- Datum: the motor's rear face, z = 0, z into the motor; y toward the plug.
- Closes a 42 mm square stator (face z = 9.5, bore 26 mm). The rotor, 25.86 mm across, starts at z = 11.7.
- Centres a sliding 16 × 5 mm bearing at z = 4 to 9, loaded 21 N sideways; a spring and shim fill z = 3.2 to 4 and push 13 N.
- A 6 mm magnet on the shaft, from z = 1.1, is read from behind.
- Winding heads lie in an octagonal former, 14.5 to 18.75 mm from the axis at its flats and out to 20.3 mm at its corners. A terminal board behind them has its back at z = 3.1; its joints, 0.6 mm high at (±11.5, 11.5) and (±9.4, 13.6), need 1 mm of air.
- A plug holder 15.9 mm wide leaves beyond y = 18.4; its 1 mm tongue, against the board, must be trapped.
- M3 screws on a 31 mm square: one diagonal holds 6 × 3 mm spacers standing 2 mm proud, the other 35 mm screws ending at z = 35.5.
- Yearly need: 2,000.

Most of this part is a room with a boss in it, so it is die-cast in A380 and milled at the bearing, spigot and screw seats. A 25.98 × 1.5 mm spigot centres it in the stator bore and ends 0.7 mm from the rotor.

The bearing seat is 16.01 mm with its floor at 3.2 mm, which leaves exactly the spring's and shim's room. A 9 mm hole clears the magnet by 1.5 mm all round.

The room's floor is 2 mm thick. That puts it 1.1 mm behind the terminal board and traps the 1 mm tongue. The solder joints would then have only 0.5 mm of air, so two shallow reliefs, 0.7 mm deep, raise that to 1.2 mm.

A notch 16.2 mm wide at its narrow end lets the plug holder out, drafted so that it leaves the die with the outer skin. Counterbores of 6.1 mm finish the screw holes: 1 mm deep for the spacers, 0.5 mm deep for the screw heads.

The part in CadQuery (millimetres):

```python
"""Rear cap."""

import math
import cadquery as cq

FRAME = 42  # NEMA 17
HOLE_PITCH = 31  # NEMA 17
PILOT_H = 2
REAR_L, STACK_L, FRONT_L = 9.5, 21.5, 9
STACK_END = REAR_L + STACK_L
MOTOR_L = STACK_END + FRONT_L
SCREW_CLEAR = 3.4
SCREW_HOLES = [(x * HOLE_PITCH / 2, y * HOLE_PITCH / 2) for x, y in ((1, 1), (-1, 1), (-1, -1), (1, -1))]
BOARD_SCREWS, MOTOR_SCREWS = SCREW_HOLES[0::2], SCREW_HOLES[1::2]  # the first pair goes through the spacers; the second keeps the motor shut without it
MOTOR_SCREW_L = 35
MOUNT_DEPTH = 4.5  # NEMA 17: so much of each thread in the flange stays free of these screws
CAP_CORNER, CAP_BLEND, CAP_EDGE = 4, 1.5, 0.6
DRAFT_OUT, DRAFT_IN = 1.5, 3
CAP_FLOOR, CAP_ROOM, CAP_ROOM_R, CAP_FILLET = 2, 38.5, 2, 0.8  # the room for the coil heads is an octagon
BOSS_D, BOSS_RECESS_D = 26.8, 21
SPIGOT_D, SPIGOT_H = 25.98, 1.5  # centres the cap in three sheets of the stator's bore
LEAD_IN = 0.3
SEAT_D = 16.01  # 625 bearing, sliding
REAR_SEAT = 3.2
SEAT_L = 6
SHAFT_HOLE_D = 9
COUNTERBORE_D, SPACER_SEAT = 6.1, 1  # centres a spacer
HEAD_SEAT = MOTOR_L - MOUNT_DEPTH - MOTOR_SCREW_L  # the shallower counterbores, under the motor's own screws
NOTCH_W, NOTCH_Y = 16.2, 18.5
POLES = 8
COIL_PADS = [(11.5, 11.5), (9.4, 13.6), (-9.4, 13.6), (-11.5, 11.5)]  # A1, A2, B1, B2
RELIEF_W, RELIEF_H = 2.6, 0.7  # in the rear cap's floor, to keep 1 from those joints


def slope(degrees):
    return math.tan(math.radians(degrees))


def octagon(apothem):
    return cq.Sketch().regularPolygon(apothem / math.cos(math.pi / POLES), POLES, 180 / POLES)


def cap_outline():
    return (
        cq.Sketch()
        .rect(FRAME, FRAME)
        .vertices()
        .chamfer(CAP_CORNER)
        .reset()
        .vertices()
        .fillet(CAP_BLEND)
        .reset()
    )


def cap_skin(length):
    """The outside of an end cap, drafted from the face that meets the stator."""
    notch = (
        cq.Workplane("XY")
        .center(0, NOTCH_Y - length * slope(DRAFT_OUT))
        .rect(NOTCH_W + 2 * length * slope(DRAFT_OUT), FRAME, centered=(True, False))
        .extrude(length, taper=DRAFT_OUT)
    )
    return (
        cq.Workplane("XY", origin=(0, 0, length))
        .placeSketch(cap_outline())
        .extrude(-length, taper=DRAFT_OUT)
        .faces("<Z")
        .edges()
        .fillet(CAP_EDGE)
        .cut(notch)
    )


def cap_room(length):
    """The ring-shaped room for the coil heads, between the wall and the bearing boss."""
    depth = length - CAP_FLOOR
    mouth = octagon(CAP_ROOM / 2).vertices().fillet(CAP_ROOM_R).reset()
    boss = cq.Solid.makeCone(BOSS_D / 2 + depth * slope(DRAFT_IN), BOSS_D / 2, depth, cq.Vector(0, 0, CAP_FLOOR))
    return (
        cq.Workplane("XY", origin=(0, 0, length))
        .placeSketch(mouth)
        .extrude(-depth, taper=DRAFT_IN)
        .cut(cq.Workplane(obj=boss))
        .faces("<Z")
        .edges()
        .fillet(CAP_FILLET)
    )


def cap_bore(length, seat):
    """Shaft hole, bearing seat with its lead-in, and the recess in front of it."""
    top = length + SPIGOT_H
    return (
        cq.Workplane("XZ")
        .polyline([
            (0, -PILOT_H), (SHAFT_HOLE_D / 2, -PILOT_H), (SHAFT_HOLE_D / 2, seat), (SEAT_D / 2, seat), (SEAT_D / 2, seat + SEAT_L - LEAD_IN),
            (SEAT_D / 2 + LEAD_IN, seat + SEAT_L), (BOSS_RECESS_D / 2, seat + SEAT_L), (BOSS_RECESS_D / 2, top), (0, top),
        ])
        .close()
        .revolve(360, (0, 0), (0, 1))
    )


def solder_reliefs():
    reliefs = cq.Workplane("XY", origin=(0, 0, CAP_FLOOR))
    for (x1, y1), (x2, y2) in (COIL_PADS[:2], COIL_PADS[2:]):
        reliefs = reliefs.moveTo((x1 + x2) / 2, (y1 + y2) / 2).slot2D(
            math.hypot(x2 - x1, y2 - y1) + RELIEF_W, RELIEF_W, math.degrees(math.atan2(y2 - y1, x2 - x1))
        )
    return reliefs.extrude(-RELIEF_H, taper=DRAFT_IN).faces("<Z").edges().fillet(RELIEF_H - 0.1)


spigot = (
    cq.Workplane("XY", origin=(0, 0, REAR_L))
    .circle(SPIGOT_D / 2)
    .extrude(SPIGOT_H)
    .faces(">Z")
    .edges()
    .chamfer(LEAD_IN)
)

cap = (
    cap_skin(REAR_L)
    .cut(cap_room(REAR_L))
    .cut(solder_reliefs())
    .union(spigot)
    .cut(cap_bore(REAR_L, REAR_SEAT))
    .cut(cq.Workplane("XY").pushPoints(SCREW_HOLES).circle(SCREW_CLEAR / 2).extrude(REAR_L))
)
for places, depth in ((BOARD_SCREWS, SPACER_SEAT), (MOTOR_SCREWS, HEAD_SEAT)):
    cap = cap.cut(cq.Workplane("XY").pushPoints(places).circle(COUNTERBORE_D / 2).extrude(depth))

result = cap
```
